A child switches a water toy on and off by pressing its nose, and this part passes the push to a latching switch inside. Depths run inward from the outer face of the ring round the nose. The ring's hole is 7.9 mm across and opens at 2.3 mm into a square pocket, 8.2 mm wide. The switch's plunger, 4.5 mm in diameter, has its tip at 2.5 mm, moves 2 mm, and comes out of a flat switch body at 8.5 mm. The part is dropped in from inside before the switch, must not fall out through the ring, and must still stand proud when pressed. Wet fingers press with 2 to 3 N, at worst with 50 N. 100,000 are needed yearly.

The nose is seen and handled, so it is moulded in ABS like a case part. It stands 4 mm out of the ring and still 2 mm when pressed. At 7.5 mm across it has 0.2 mm of play all round, which keeps it from sticking when wet.

A 7.8 mm square flange sits behind the ring. Its flats would pass the 7.9 mm hole, but its corners reach 5.5 mm from the axis and catch. In the square pocket they also keep the button from turning.

A 4.7 mm bore behind fits over the plunger and keeps the button straight. The plunger bears on a ledge where the bore narrows to 3.6 mm; 50 N there makes about 9 MPa. The narrower core runs on to a 1.5 mm front wall and avoids a thick lump that would sink. Fully pressed, the skirt stops 0.5 mm short of the switch body, so the switch makes the stop.

The part in build123d (millimetres):

```python
"""Button."""

import functools
from build123d import *

WALL = 1.5
RIB = 1.2
GAP = 0.2  # play of moulded pieces that run or drop in
BUTTON_D, BUTTON_FACE = 7.5, -31.5
BUTTON_BACK = -21.5
FLANGE_W, FLANGE_SEAT = 7.8, -25.2
PLUNGER_D = 4.5
PLUNGER_END = -25
ON_BASE = (Align.CENTER, Align.CENTER, Align.MIN)


@functools.cache
def make_button():
    """z = 0 is its face, and +z goes into the case."""
    long, flange = BUTTON_BACK - BUTTON_FACE, FLANGE_SEAT - BUTTON_FACE
    with BuildPart() as button:
        Cone(BUTTON_D / 2 - 0.06, BUTTON_D / 2, flange, align=ON_BASE)
        fillet(button.edges().sort_by(Axis.Z)[0], 0.6)
        with Locations((0, 0, flange)):
            Box(FLANGE_W, FLANGE_W, RIB, align=ON_BASE)
            Cone(BUTTON_D / 2 - 0.2, BUTTON_D / 2 - 0.25, long - flange, align=ON_BASE)
        with Locations((0, 0, PLUNGER_END - BUTTON_FACE)):
            Cylinder((PLUNGER_D + GAP) / 2, long, align=ON_BASE, mode=Mode.SUBTRACT)
        with Locations((0, 0, WALL)):
            Cone(PLUNGER_D / 2 - 0.5, PLUNGER_D / 2 - 0.4, long - WALL, align=ON_BASE, mode=Mode.SUBTRACT)
        chamfer(button.faces().sort_by(Axis.Z)[-1].inner_wires()[0].edges(), 0.3)
    return button.part


result = make_button()
```
